Two parallel 12 mm shafts in a robot's wrist each need a spur gear. Both shafts stand 20 mm from a central axis, one on each side, and stick out 30 mm from a bronze thrust washer, 18 mm across. Measure from that washer.

- First shaft: mates with a central gear that lies from 16 to 28 mm.
- Second shaft: mates with a central gear that lies from 2 to 14 mm.
- On each shaft, the gear must pass the other shaft's central gear freely.
- Both central gears: module 1, 20 teeth, 22 mm over the tips, cut without backlash.
- To set the backlash, each shaft can be shifted up to 0.09 mm away from the central axis or toward it.
- The gear's end runs against the washer and keeps the shaft in place.
- Torque: 7.5 N m peak, reversing, in grease.
- The housing wall is 34 mm from the central axis.
- 400 a year, for 200 robots.

One gear can serve both shafts if it is turned end for end. I make it 30 mm long with 12 mm of teeth starting 2 mm from one end. One way round, the teeth lie from 2 to 14 mm; the other way, from 16 to 28 mm.

Equal centres ask for 20 teeth at module 1. At 7.5 N m they carry 750 N, about 195 MPa at the root, so 16MnCr5 is hobbed and case-hardened. The plain hub is 17 mm thick. That is just under the 17.5 mm root, so the hob runs out, and it passes the other central gear with 0.5 mm to spare. It also gives the thrust washer a broad face.

The ground bore is 0.03 mm under the shaft. Over 30 mm such a press holds many times the torque, so there is no key to weaken the 2.75 mm under the teeth. The tips stay 3 mm off the housing wall. The teeth are cut full, so the backlash comes from shifting the shaft: 0.05 mm outward gives about 0.04 mm.

The model, in FreeCAD:

```python
"""Pinion gear."""

import math
import FreeCAD as App
import Part
from FreeCAD import Vector

EDGE = 0.3  # edge break
GRIP = 0.03  # interference of a press fit, on the diameter
HK1210 = (12, 16, 10)
SPUR_M, Z_SPUR, SPUR_W, SPUR_HUB = 1, 20, 12, 2
SPUR_L = 30
COLLAR_D = 17


def gear_outline(module, teeth, z, backlash=0):
    """Involute teeth of 20 degrees, one of them on +x."""
    pitch = module * teeth / 2
    base, root, tip = pitch * math.cos(math.radians(20)), pitch - 1.25 * module, pitch + module

    def involute(r):
        a = math.acos(min(base / r, 1))
        return math.tan(a) - a

    def half(r):
        return (math.pi * module / 2 - backlash) / (2 * pitch) + involute(pitch) - involute(r)

    def point(r, angle):
        return Vector(r * math.cos(angle), r * math.sin(angle), z)

    low = max(base, root + 0.3 * module)
    middle = (low + tip) / 2
    flank = [(root, half(low) + 0.2 * module / root)] + [(r, half(r)) for r in (low, middle, tip)]
    edges, step = [], math.tau / teeth
    for k in range(teeth):
        rise = [point(r, k * step - a) for r, a in flank]
        fall = [point(r, k * step + a) for r, a in flank]
        after = point(root, (k + 1) * step - flank[0][1])
        edges += [
            Part.LineSegment(rise[0], rise[1]).toShape(),
            Part.Arc(rise[1], rise[2], rise[3]).toShape(),
            Part.Arc(rise[3], point(tip, k * step), fall[3]).toShape(),
            Part.Arc(fall[3], fall[2], fall[1]).toShape(),
            Part.LineSegment(fall[1], fall[0]).toShape(),
            Part.LineSegment(fall[0], after).toShape(),
        ]
    return Part.Face(Part.Wire(edges))


def tip_d(module, teeth):
    return module * (teeth + 2)


# Half section of the blank, square outer corners broken
bore_r = (HK1210[0] - GRIP) / 2
collar_r = COLLAR_D / 2
tip_r = tip_d(SPUR_M, Z_SPUR) / 2
spur_top = SPUR_HUB + SPUR_W
section = [
    (bore_r + EDGE, 0),
    (collar_r - EDGE, 0),
    (collar_r, EDGE),
    (collar_r, SPUR_HUB),
    (tip_r - EDGE, SPUR_HUB),
    (tip_r, SPUR_HUB + EDGE),
    (tip_r, spur_top - EDGE),
    (tip_r - EDGE, spur_top),
    (collar_r, spur_top),
    (collar_r, SPUR_L - EDGE),
    (collar_r - EDGE, SPUR_L),
    (bore_r + EDGE, SPUR_L),
    (bore_r, SPUR_L - EDGE),
    (bore_r, EDGE),
]
profile = Part.Face(Part.makePolygon([Vector(r, 0, z) for r, z in section + section[:1]]))
# Half a tooth round, so that the seam of the blank falls in a tooth gap
profile.rotate(Vector(0, 0, 0), Vector(0, 0, 1), 180 / Z_SPUR)
blank = profile.revolve(Vector(0, 0, 0), Vector(0, 0, 1), 360)

# Take the tooth gaps out of the blank
teeth = gear_outline(SPUR_M, Z_SPUR, SPUR_HUB).extrude(Vector(0, 0, SPUR_W))
gaps = Part.makeCylinder(tip_r + 1, SPUR_W, Vector(0, 0, SPUR_HUB)).cut(teeth)
gear = blank.cut(gaps).removeSplitter()

result = gear
Part.show(result)
```
